- Filter cloth for the long side of a pool cleaner's debris basket. It must stop grains of 60 microns.
- A plastic frame, 214 x 176 mm, is moulded onto it.
- Datum: the frame's centre. The frame leaves eight openings, four by two, each 45.2 x 73.5 mm with 3 mm bars between. Together they span 190 x 150 mm.
- The cloth lies in the frame's downstream face, so the flow pushes it away from the bars.
- Flow: about 6 m³/h through this piece when clean.
- Pressure: 15 kPa when fully clogged.
- Owners hose it down; chlorinated water, 6 to 34 °C.
- Quantity: 60,000 a year, two per basket.

The cloth has to be fine, yet open enough for molten plastic to pass through and lock it, because the flow pushes it off its bars. A woven fabric with 50 micron openings, 0.3 mm thick, does both.

It is cut to 198 x 159 mm. That gives the frame 4 mm of cloth to hold at each end and 4.5 mm at top and bottom. It also stops 8 mm short of the frame's edge, so no threads reach the outside, where they would fray or let the mould leak.

When clogged, one opening carries 15 kPa x 45.2 x 73.5 mm = 50 N. Spread along its 237 mm edge that is 0.2 N/mm. But a bar between two 73.5 mm sides holds the cloth of both openings, and at its middle it carries nearly half the width of each: up to 15 kPa x 45.2 mm = 0.7 N/mm on a bond 3 mm wide, to be proved by test.

The outline is a plain rectangle with 3 mm corners, so a steel-rule die cuts it in one stroke and no sharp corner lifts in the mould.

CAD program (CadQuery, mm):

```python
"""Long filter mesh."""

import cadquery as cq

WINDOW_HIGH = 168.0
WINDOW_LONG = 206.0
MESH = 0.3

width = WINDOW_LONG

mesh = (
    cq.Workplane("XY")
    .rect(width - 8, WINDOW_HIGH - 9)
    .extrude(MESH)
    .edges("|Z")
    .fillet(3)
)

result = mesh
```
